Enclose a wound magnet core against oil, lint and damp, 20,000 times a year. The magnets stand face to face at 12 mm pitch, with 36 mm of room across.

x runs from the plane where a lever meets the steel poles, y and z from the core's centre.
- The core set is 28.2 mm wide (y) and 10 mm thick (z). The poles must stand at least 0.5 mm proud, for grinding. Coil and bobbin start at x = 2.6.
- A rail grips the bare tail from x = 43.8 onwards.
- Two blades, 2.8 x 0.8 mm, leave towards +y at x = 38.8, z = +3.7 and x = 31.3, z = -3.7. They must be bare from y = 17.2 and 16.2. From 1.3 mm below those points they narrow to 1.6 mm.

A receptacle pushes or pulls each blade with 50 N. The coil may reach 120 °C, and lint burns, so UL 94 V-0 applies. The winding is taped and its joints hold up to 290 °C.

At 12 mm pitch, a 10 mm core leaves 1 mm on each broad face, too little for a case wall and potting. I mould the body straight over the core in PBT-GF30 V0, which suits 120 °C and the fire rating. It is 11.8 mm thick, with 0.9 mm over the core and 0.2 mm of play in the row.

The block is 43 mm long and 30.2 mm wide, and starts 0.8 mm behind the lever's plane. It parts at half thickness with 1° of draft each way. The cover on the core's sides thus falls from 1.0 mm at the parting to 0.9 mm at the core's edges.

The blades must stay covered beyond the block's edge, so each has a boss 5.6 mm wide and 2 mm thick, crossed by a 3.4 mm rib. Plastic under the blade's shoulders helps to take the push. The upper boss's rib runs 1 mm past the parting, to take a gate. A slide holds each blade. A step 0.4 mm high runs along the last 8.5 mm of that edge.

The part in CadQuery (millimetres):

```python
"""Body. Here x = 0 is the block's pole end, 0.8 mm behind the lever's plane, so each x is 0.8 less than in the brief."""

from math import cos, pi, radians, tan
import cadquery as cq

body_l, body_w = 43, 30.2
body_t = 11.8  # leaves play in a row of 12 mm pitch
corner_r, edge_r = 0.6, 0.3
body_draft = 1
step_l, step_h = 8.5, 0.4
boss_w, boss_h, boss_t, rib_w, rib_h = 5.6, 2.1, 2, 3.4, 1.8
gate_h = 1  # the upper boss's rib runs so far past the parting, to take a gate
pole_out, tail_out = 0.8, 6
pole_x, tail_x = -pole_out, body_l + tail_out
core_w, iron_t, plate_t = 24.2, 10, 2
leg_w = 15
leg_t, yoke_x = 3, 40.5  # centre leg's thickness, inner face of the yoke
notch_w, notch_h, notch_r = 3.4, 2.5, 1  # clears a terminal by 0.8
window_l, window_h, window_r = 2.8, 2, 0.5  # takes the bobbin's tongue, which keeps the plate in line
tab_w, tab_l = 2.8, 7.9
tab_t = 0.8
neck_w, neck_y, shank_y, shank_end = 1.6, -1.3, -7, -20  # along the terminal, from the face of its boss
post_w, post_l, fold_y, fold_r = 1.2, 6.8, -25.6, 1.3  # wire post, and its fold at half thickness
tab_x, tab_pitch, tab_z, tab_setback = 38, 7.5, 3.7, 1
bobbin_x, flange_t, flange_w, flange_h, bobbin_draft = 1.8, 1, 22.4, 10, 0.5
bobbin_wall = 0.9
pad_t, pad_h, tongue_l, tongue_lead = 0.9, 5, 1.5, 0.3
slot_w, slot_l, slot_y, slot_pitch, slots = 1.1, 14, 2.5, 2.5, 3  # they core out the terminal block
gate_d, gate_stub = 1.2, 0.1  # what a pin gate leaves on the terminal block
coil_l, coil_depth, tape_t = 24.2, 2.1, 0.2
lead_y, lead_aside = -6.5, 1.9  # each lead's channel runs along the block and turns out beside its post
lead_d, wrap_l = 0.3, 1.5
tube_w, tube_t = leg_w + 2 * bobbin_wall, leg_t + 2 * bobbin_wall
coil_x = bobbin_x + flange_t
coil_end = coil_x + coil_l
flange_xs = (coil_x - flange_t / 2, coil_end + flange_t / 2)
bobbin_gate = (tab_x - tab_w - slot_pitch / 2, slot_y, flange_h / 2)
seats = [(tab_x, body_w / 2 + boss_h, tab_z),
         (tab_x - tab_pitch, body_w / 2 + boss_h - tab_setback, -tab_z)]
sides = (1, -1)  # the second terminal lies upside down
FROM_X = (False, True, True)


def outline(points, z=0):
    return cq.Wire.makePolygon([cq.Vector(x, y, z) for x, y in points], close=True)


def rectangle(x, y, length, width):
    return [(x - length / 2, y - width / 2), (x + length / 2, y - width / 2),
            (x + length / 2, y + width / 2), (x - length / 2, y + width / 2)]


def drafted(wire, height, draft):
    """Narrowing prism on a level outline. Upwards its inner corners become round, downwards they stay sharp."""
    if height > 0:
        return cq.Solid.extrudeLinear(cq.Face.makeFromWires(wire), cq.Vector(0, 0, height), draft)
    end = wire.offset2D(height * tan(radians(draft)), "intersection")[0]
    return cq.Solid.makeLoft([wire, end.moved(cq.Location(cq.Vector(0, 0, height)))])


def rounded(length, width, radius):
    return cq.Sketch().rect(length, width).vertices().fillet(radius)


def make_core():
    """Sintered yoke with the centre leg."""
    yoke = cq.Workplane(origin=(yoke_x, 0, 0)).box(tail_x - yoke_x, core_w, iron_t, centered=FROM_X)
    leg = cq.Workplane(origin=(pole_x, 0, 0)).box(yoke_x - pole_x, leg_w, leg_t, centered=FROM_X)
    return yoke.union(leg)


def make_side_plate():
    """Outer leg. One stamping serves both sides: its notches pass the necks on one, and the wraps on the other."""
    face = cq.Workplane("XZ", origin=(0, core_w / 2 + plate_t, 0))
    plate = (cq.Workplane(origin=(pole_x, core_w / 2 + plate_t / 2, 0))
             .box(tail_x - pole_x, plate_t, iron_t, centered=FROM_X))
    notches = (face.pushPoints([(seat[0], side * iron_t / 2) for seat, side in zip(seats, sides)])
               .placeSketch(rounded(notch_w, 2 * notch_h, notch_r)).extrude(plate_t))
    window = (face.pushPoints([(flange_xs[0], 0)])
              .placeSketch(rounded(window_l, window_h, window_r)).extrude(plate_t))
    return plate.cut(notches).cut(window)


def make_terminal():
    """Blade, neck and shank, with the post folded against the bobbin."""
    edge = [(post_w / 2, fold_y), (post_w / 2, shank_end), (tab_w / 2, shank_end), (tab_w / 2, shank_y),
            (neck_w / 2, shank_y), (neck_w / 2, neck_y), (tab_w / 2, neck_y), (tab_w / 2, tab_l)]
    blade = (cq.Workplane().polyline(edge + [(-x, y) for x, y in reversed(edge)]).close()
             .extrude(tab_t / 2, both=True))
    outer, inner = fold_r + tab_t / 2, fold_r - tab_t / 2
    half = cos(pi / 4)
    post = (cq.Workplane("YZ").moveTo(fold_y, outer - fold_r)
            .threePointArc((fold_y - half * outer, half * outer - fold_r), (fold_y - outer, -fold_r))
            .lineTo(fold_y - outer, -fold_r - post_l)
            .lineTo(fold_y - inner, -fold_r - post_l)
            .lineTo(fold_y - inner, -fold_r)
            .threePointArc((fold_y - half * inner, half * inner - fold_r), (fold_y, inner - fold_r))
            .close().extrude(post_w / 2, both=True))
    return blade.union(post)


def lead_way(seat, width):
    """A lead's way in plan: from the coil along the terminal block, then out of its side to the post."""
    x, post_y = seat[0] - lead_aside, seat[1] + fold_y - fold_r
    return [(coil_end - width, lead_y - width / 2), (x - width / 2, lead_y - width / 2),
            (x - width / 2, post_y - width / 2), (x + width / 2, post_y - width / 2),
            (x + width / 2, lead_y + width / 2), (coil_end - width, lead_y + width / 2)]


def coil_section(depth):
    return rounded(tube_w + 2 * depth, tube_t + 2 * depth, bobbin_wall + depth)


def make_bobbin():
    """Moulded on the centre leg and round both terminals: a tube, two flanges, and a terminal block into the yoke."""
    block_ys = [seat[1] + fold_y for seat in seats]
    block_x = tab_x - tab_pitch / 2
    flange = outline(rectangle(flange_xs[0], 0, flange_t, flange_w))
    block = outline([(coil_end, -flange_w / 2), (coil_end + flange_t, -flange_w / 2),
                     (coil_end + flange_t, block_ys[1]), (block_x, block_ys[1]),
                     (block_x, block_ys[0]), (yoke_x + flange_t, block_ys[0]),
                     (yoke_x + flange_t, flange_w / 2), (coil_end, flange_w / 2)])
    bobbin = (cq.Workplane("YZ", origin=(flange_xs[0], 0, 0))
              .placeSketch(coil_section(0)).extrude(coil_l + flange_t))
    for wire in (flange, block):
        for side in sides:
            bobbin = bobbin.union(cq.Workplane(obj=drafted(wire, side * flange_h / 2, bobbin_draft)))
    for x in flange_xs:  # pads that the side plates lie on
        bobbin = bobbin.union(cq.Workplane(origin=(x, 0, 0)).box(pad_t, core_w, pad_h))
    tongues = (cq.Workplane("YZ", origin=(flange_xs[0], 0, 0))  # one for each side plate's window
               .placeSketch(cq.Sketch().rect(core_w + 2 * tongue_l, window_h).vertices().chamfer(tongue_lead))
               .extrude(pad_t / 2, both=True))
    bobbin = bobbin.union(tongues)
    for seat, side in zip(seats, sides):  # lead channels and coring, down to the tube
        hollows = [lead_way(seat, slot_w)]
        hollows += [rectangle(seat[0] - side * (tab_w + n * slot_pitch), slot_y, slot_w, slot_l) for n in range(slots)]
        for points in hollows:
            hollow = drafted(outline(points, side * flange_h / 2), -side * (flange_h - tube_t) / 2, bobbin_draft)
            bobbin = bobbin.cut(cq.Workplane(obj=hollow))
    return bobbin


def make_winding():
    """The taped coil. Each lead lies slack on its channel's floor, follows its post, and is wrapped on the post's end."""
    winding = (cq.Workplane("YZ", origin=(coil_x - 0.1, 0, 0))  # tight against the flanges' draft
               .placeSketch(coil_section(coil_depth + tape_t)).extrude(coil_l + 0.2))
    for seat, side in zip(seats, sides):
        x, y = seat[0], seat[1] + fold_y - fold_r
        z = seat[2] + side * (wrap_l / 2 - fold_r - post_l)
        floor = side * tube_t / 2
        lead = (cq.Workplane(origin=(0, 0, floor))
                .polyline(lead_way(seat, lead_d)).close().extrude(side * lead_d))
        turn = (cq.Workplane(origin=(x - lead_aside, y, floor + side * lead_d / 2))
                .box(lead_aside - post_w / 2, lead_d, lead_d, centered=FROM_X))
        riser = (cq.Workplane(origin=(x - (post_w + lead_d) / 2, y, floor))
                 .rect(lead_d, lead_d).extrude(z - floor))
        wrap = cq.Workplane(origin=(x, y, z)).box(post_w + 2 * lead_d, tab_t + 2 * lead_d, wrap_l)
        winding = winding.union(lead).union(turn).union(riser).union(wrap)
    return winding


def mould_insert():
    """All that stands in the body's mould."""
    plate = make_side_plate()
    inside = (make_core().union(make_bobbin()).union(make_winding())
              .union(plate).union(plate.rotate((0, 0, 0), (1, 0, 0), 180)))
    for seat, side in zip(seats, sides):
        terminal = make_terminal()
        if side < 0:
            terminal = terminal.rotate((0, 0, 0), (0, 1, 0), 180)
        inside = inside.union(terminal.translate(seat))
    return inside.union(cq.Workplane(origin=bobbin_gate).cylinder(2 * gate_stub, gate_d / 2))


def body_outside():
    plan = outline([(0, -body_w / 2), (body_l, -body_w / 2), (body_l, body_w / 2 + step_h),
                    (body_l - step_l + step_h, body_w / 2 + step_h), (body_l - step_l, body_w / 2), (0, body_w / 2)])
    ends = [v for v in plan.Vertices() if min(abs(v.X), abs(v.X - body_l)) < 1e-6]
    plan = plan.fillet(corner_r, ends)
    upper, lower = [cq.Workplane(obj=drafted(plan, side * body_t / 2, body_draft)) for side in sides]
    outside = upper.union(lower).edges(">Z or <Z").fillet(edge_r)
    for x, y, z in seats:  # cross-shaped terminal bosses
        centre = cq.Workplane(origin=(x, y - boss_h, z))
        outside = (outside.union(centre.box(boss_w, 2 * boss_h, boss_t))
                   .union(centre.box(rib_w, 2 * rib_h, body_t - 2 * tab_z, combine=False)))
    gate_rib = (cq.Workplane(origin=(tab_x, body_w / 2, (tab_z - gate_h) / 2))  # from the gate to the side plate's notch
                .box(rib_w, 2 * boss_h, tab_z + gate_h))
    return outside.union(gate_rib)


result = body_outside().cut(mould_insert())
```
